- Each breaker has two pawls on one ratchet wheel. One drives it as the closing spring is charged by hand; the other stops it from turning back. One design should serve both.
- Wheel: 10 mm thick, 23 pitches, root radius 32 mm, tip radius 38 mm. The teeth's working faces are radial.
- The pawl turns on a 9.94 mm journal, 50 mm from the wheel's centre. It meets a tooth 35° ahead of that line.
- A small tension spring pulls at a 5 mm post, 16 mm beyond the pivot on the side away from the wheel.
- The spring-loaded shaft turns back with up to 33 N·m, which one pawl must hold.
- It clicks over the teeth at every charging stroke, in a box that may be damp.
- 1,200 a year.

A pawl that slips lets the closing spring fly back, so its load should pull it in. The tooth's force is 33 / 0.035 = 940 N. With a nearly radial face 35° ahead, its line passes about 6 mm from the pivot, on the wheel's side. That turns the beak deeper into the tooth, and the return spring only has to start the engagement.

The beak reaches to 32.2 mm radius, just short of the root, and so covers 5.8 mm of the tooth. Over the wheel's 10 mm thickness the pressure is 940 / 58 = 16 MPa. Wear decides the material, not strength: 42CrMo4, nitrided.

The shape is flat, so it is laser-cut from 10 mm plate, drilled and tumbled. The bore is honed after nitriding, to run on its journal. A short tail carries the spring's post. Driving and holding load the same face the same way, so both places take this one piece.

The model, in build123d:

```python
"""Pawl. +x points away from the ratchet wheel. The same piece drives and holds."""

from math import acos, atan2, cos, degrees, hypot, radians, sin
from build123d import *

def polar(radius, angle, centre=(0, 0)):
    return centre[0] + radius * cos(radians(angle)), centre[1] + radius * sin(radians(angle))


def heading(a, b):
    return degrees(atan2(b[1] - a[1], b[0] - a[0]))


PIN_D = 10
RATCHET_T = 10
RATCHET_R = 38
RATCHET_ROOT = 32
CARRIER_R = 50
PAWL_LEAD, PAWL_TAIL = 35, 16
POST_PIN = 5
O = (0, 0)


def outline(points, plane=Plane.XY):
    """A polygon through (x, y) or (x, y, corner radius)."""
    with BuildSketch(plane) as sketch:
        Polygon(*[p[:2] for p in points], align=None)
        for x, y, radius in (p for p in points if len(p) == 3):
            fillet(sketch.vertices().sort_by_distance((x, y, 0))[0], radius)
    return sketch.sketch


def arms(boss, *ends):
    """A lever: a boss at the origin and a tapered arm to each (point, diameter)."""
    with BuildSketch() as sketch:
        for point, d in ends:
            way, spread = heading(O, point), degrees(acos((boss - d) / 2 / hypot(*point)))
            with BuildLine():
                heel = CenterArc(O, boss / 2, way + spread, 360 - 2 * spread)
                tip = CenterArc(point, d / 2, way - spread, 2 * spread)
                Line(heel @ 1, tip @ 0)
                Line(tip @ 1, heel @ 0)
            make_face()
    return sketch.sketch


wheel, face = (-CARRIER_R, 0), 0.2 - PAWL_LEAD
beak = [polar(RATCHET_ROOT + 0.2, face, wheel), polar(RATCHET_R + 2, face, wheel), (0, -16, 10), (6, -4), (-7, -2), (*polar(RATCHET_R + 1.5, face + 13, wheel), 3)]
with BuildPart() as pawl:
    extrude(arms(20, ((PAWL_TAIL, 0), 12)), RATCHET_T)
    extrude(outline(beak), RATCHET_T)
    Hole(PIN_D / 2)
    with Locations((PAWL_TAIL, 0)):
        Hole(POST_PIN / 2)

result = pawl.part
```
